- Holds the brush gear that takes three phases across a wind generator's endlessly turning yaw joint.
- Datum: the plane of two M4 lugs in the head, 37 mm either side of centre and 12 above the middle slip ring. The rings' axis is 46 ahead.
- Slip rings: 30 across, 12 apart.
- Brushes: 6 × 8 × 14, wearing by 4. Springs 5.5 across push them with 2.3 N, and rest on brass strips (33 × 9 × 1) behind the datum plane.
- Each strip has an M3 stud 21 to one side, with a cable lug in front. Pigtails loop back 12 behind the plane.
- Lamp board: 22 × 32 × 1.6, holes 2.2 at ±13, centred 18 to the other side. It is potted, with two wires to the strips; its lamp lead needs holding.
- 6 A, about 50 V between phases; brush dust and condensation.
- It goes in through a 114 mouth, past the fitted rings.
- 2,000 a year.

Brushes, terminals and lamp board all need insulated seats at fixed places, and one injection moulding gives them together. Glass-filled PBT is stiff and insulating, and this grade is flame-retardant.

- The three brush boxes form one block. Their mouths measure 6.3 × 8.3 mm, 0.15 mm clear of the brush on each side, and widen backward so that the core can draw out.
- They end 1.5 mm short of the rings, so 12.5 mm of a new brush is guided, and 8.5 mm of a worn one.
- A 1.5 mm cross hole takes a pin that holds all three brushes back by 4 mm while the holder passes the rings.
- Behind the 3 mm plate, barriers 15 mm high give each pigtail loop its own bay. In front, 13 mm barriers part the lugs and stop them turning.
- The board sits on two pegged posts in a tray that also holds the potting. Its wires leave through 1.2 mm holes in the floor.
- A keyhole hook on the edge holds the lamp's lead.

The model, in CadQuery:

```python
"""Brush holder, lying on its back: Z = 0 is the lugs' plane, and +Z points ahead to the rings.
X runs across from the centre, toward the studs, and Y up from the middle ring.
Names that end in _X, _Y or _Z keep the head's axes: ahead from the rings' axis, across, and up."""

import cadquery as cq

LEAD_IN = 0.5
EDGE = 0.3
RIB_SINK = 0.05
MOULD_DRAFT = 0.6
MOULD_FILLET = 0.8
RING_D = 30
RING_PITCH = 12
RING_ROWS = (-RING_PITCH, 0, RING_PITCH)
BRUSH_W = 6
BRUSH_H = 8
BRUSH_PLAY = 0.3
BRUSH_LIFT = 4
HOLDER_X, HOLDER_W, HOLDER_H, HOLDER_T = -46, 65, 39.5, 3
BOX_L, BOX_WALL, STRIP_PLAY = 29.5, 2.6, 0.6
HOLDER_SCREWS = [(-37, 12), (37, 12)]
KEEPER_D = 1.5  # a pin through the boxes holds the brushes lifted while the holder is fitted
KEEPER_OUT = (KEEPER_D - RING_D) / 2 - BRUSH_LIFT - HOLDER_X
STRIP_W = 9
STUD_Y = 21
STRIP_Y = 9
STRIP_L = 33
BARRIERS = [(STRIP_Y, STRIP_L + 1, RING_PITCH - STRIP_W - STRIP_PLAY, 0, -15), (STUD_Y + 1, 16, 1.5, HOLDER_T, 16)]
BOARD_W, BOARD_H, BOARD_T, BOARD_Y, BOARD_STAND, BOARD_HOLES = 22, 32, 1.6, -18, 5.5, (-13, 13)
BOARD_PEG = 2
BOARD_POST = 3.4
HEADER_Z = -6
TRAY_W = 31.5
TRAY_H = 12
TRAY_PLAY = 0.6
BOARD_CORNER, PHASE_PADS = 2, [(2.1, 8), (-2.1, 8)]
WIRE_HOLE = 1.2  # for the lamp board's supply wires
HOOK_Y, HOOK_D, HOOK_EYE, HOOK_THROAT, HOOK_MOUTH = -39, 8, 2.6, 1.8, 1.2  # for the lamp's lead
M3_HOLE = 3.4
M4_HOLE = 4.5


def rounded_rect(width, height, radius):
    return cq.Sketch().rect(width, height).vertices().fillet(radius)


def tray_room():
    """The lamp board lies in it on two pegged posts."""
    floor = rounded_rect(BOARD_W + 2 * TRAY_PLAY, BOARD_H + 2 * TRAY_PLAY, BOARD_CORNER)
    spots = cq.Workplane("XY").pushPoints([(BOARD_Y, z) for z in BOARD_HOLES])
    posts = spots.circle(BOARD_POST / 2).extrude(BOARD_STAND)
    pegs = (
        cq.Workplane("XY")
        .pushPoints([(BOARD_Y, z) for z in BOARD_HOLES])
        .circle(BOARD_PEG / 2)
        .extrude(BOARD_STAND + BOARD_T + LEAD_IN)
    )
    return (
        cq.Workplane("XY", origin=(BOARD_Y, 0, HOLDER_T))
        .placeSketch(floor)
        .extrude(TRAY_H - HOLDER_T, taper=-MOULD_DRAFT)
        .cut(posts)
        .cut(pegs)
        .faces("<Z")
        .edges()
        .fillet(MOULD_FILLET)
    )


def lead_hook():
    """The lamp's lead is drawn in through the throat, and the eye grips its sleeve."""
    eye = cq.Workplane("XY", origin=(HOOK_Y, HEADER_Z, 0)).circle(HOOK_EYE / 2).extrude(HOLDER_T)
    throat = (
        cq.Workplane("XY", origin=(HOOK_Y - HOOK_D / 2, HEADER_Z, 0))
        .rect(HOOK_D, HOOK_THROAT)
        .extrude(HOLDER_T)
    )
    eye_corners = cq.selectors.BoxSelector(
        (HOOK_Y - HOOK_EYE / 2, HEADER_Z - HOOK_THROAT, 0),
        (HOOK_Y, HEADER_Z + HOOK_THROAT, HOLDER_T),
    )
    return (
        cq.Workplane("XY", origin=(HOOK_Y + HOOK_D / 2, HEADER_Z, 0))
        .slot2D(2 * HOOK_D, HOOK_D)
        .extrude(HOLDER_T)
        .cut(eye)
        .cut(throat)
        .edges("|Z")
        .edges("<X")
        .fillet(HOOK_MOUTH)
        .edges("|Z")
        .edges(eye_corners)
        .fillet(EDGE)
    )


def holder_moulding():
    ears = (
        cq.Workplane("XY", origin=(0, HOLDER_SCREWS[1][1], 0))
        .slot2D(2 * HOLDER_SCREWS[1][0] + HOLDER_H - 2 * HOLDER_SCREWS[1][1], HOLDER_H - 2 * HOLDER_SCREWS[1][1])
        .extrude(HOLDER_T)
    )
    ear_corners = cq.selectors.BoxSelector(
        (-HOLDER_W / 2 - 1, 0, 0), (HOLDER_W / 2 + 1, RING_PITCH / 2, HOLDER_T)
    )
    part = (
        cq.Workplane("XY")
        .rect(HOLDER_W, HOLDER_H)
        .extrude(HOLDER_T)
        .edges("|Z and <Y")
        .fillet(HOLDER_T)
        .union(ears)
        .edges("|Z")
        .edges(ear_corners)
        .fillet(HOLDER_T)
        .union(lead_hook())
    )

    # three brush boxes in one block, and the lamp board's tray beside it
    for middle, width, top in ((0, BRUSH_W + 2 * BOX_WALL, BOX_L), (-TRAY_W / 2, TRAY_W, TRAY_H)):
        block = (
            cq.Workplane("XY", origin=(middle, 0, HOLDER_T))
            .placeSketch(rounded_rect(width, 2 * RING_PITCH + BRUSH_H + 2 * BOX_WALL, BOX_WALL))
            .extrude(top - HOLDER_T, taper=MOULD_DRAFT)
        )
        part = part.union(block)
    block_foot = cq.selectors.BoxSelector(
        (-TRAY_W - 0.4, -HOLDER_H / 2 + 0.5, HOLDER_T - RIB_SINK),
        (BRUSH_W / 2 + BOX_WALL + 0.4, HOLDER_H / 2 - 0.5, HOLDER_T + RIB_SINK),
        boundingbox=True,
    )
    part = part.edges(block_foot).fillet(MOULD_FILLET).cut(tray_room())

    # the barriers stand higher than the pigtails, and keep strips and lugs from turning
    for middle, length, thickness, root, tip in BARRIERS:
        ribs = (
            cq.Workplane("XY", origin=(middle, 0, root))
            .rarray(1, RING_PITCH, 1, len(RING_ROWS) + 1)
            .slot2D(length, thickness)
            .extrude(tip - root, taper=MOULD_DRAFT)
        )
        rib_roots = cq.selectors.BoxSelector(
            (middle - length / 2 - 0.5, -HOLDER_H / 2 + 0.2, root - RIB_SINK),
            (middle + length / 2 + 0.5, HOLDER_H / 2 - 0.2, root + RIB_SINK),
            boundingbox=True,
        )
        part = part.union(ribs).edges(rib_roots).fillet(EDGE)

    brushes = (
        cq.Workplane("XY", origin=(0, 0, BOX_L))
        .rarray(1, RING_PITCH, 1, 3)
        .placeSketch(rounded_rect(BRUSH_W + BRUSH_PLAY, BRUSH_H + BRUSH_PLAY, EDGE))
        .extrude(-BOX_L, taper=-MOULD_DRAFT)
    )
    part = part.cut(brushes)

    # the lamp board's wires leave through the tray's floor, and the potting grips them
    above = cq.Workplane("XY", origin=(0, 0, BOX_L))
    part = (
        part.copyWorkplane(above)
        .pushPoints([(BOARD_Y + across, up) for across, up in PHASE_PADS])
        .hole(WIRE_HOLE)
    )
    part = part.copyWorkplane(above).pushPoints([(STUD_Y, row) for row in RING_ROWS]).hole(M3_HOLE)
    return part.copyWorkplane(above).pushPoints(HOLDER_SCREWS).hole(M4_HOLE)


result = (
    holder_moulding()
    .copyWorkplane(cq.Workplane("XZ", origin=(0, -HOLDER_H / 2, 0)))
    .pushPoints([(0, KEEPER_OUT)])
    .hole(KEEPER_D)
)
```
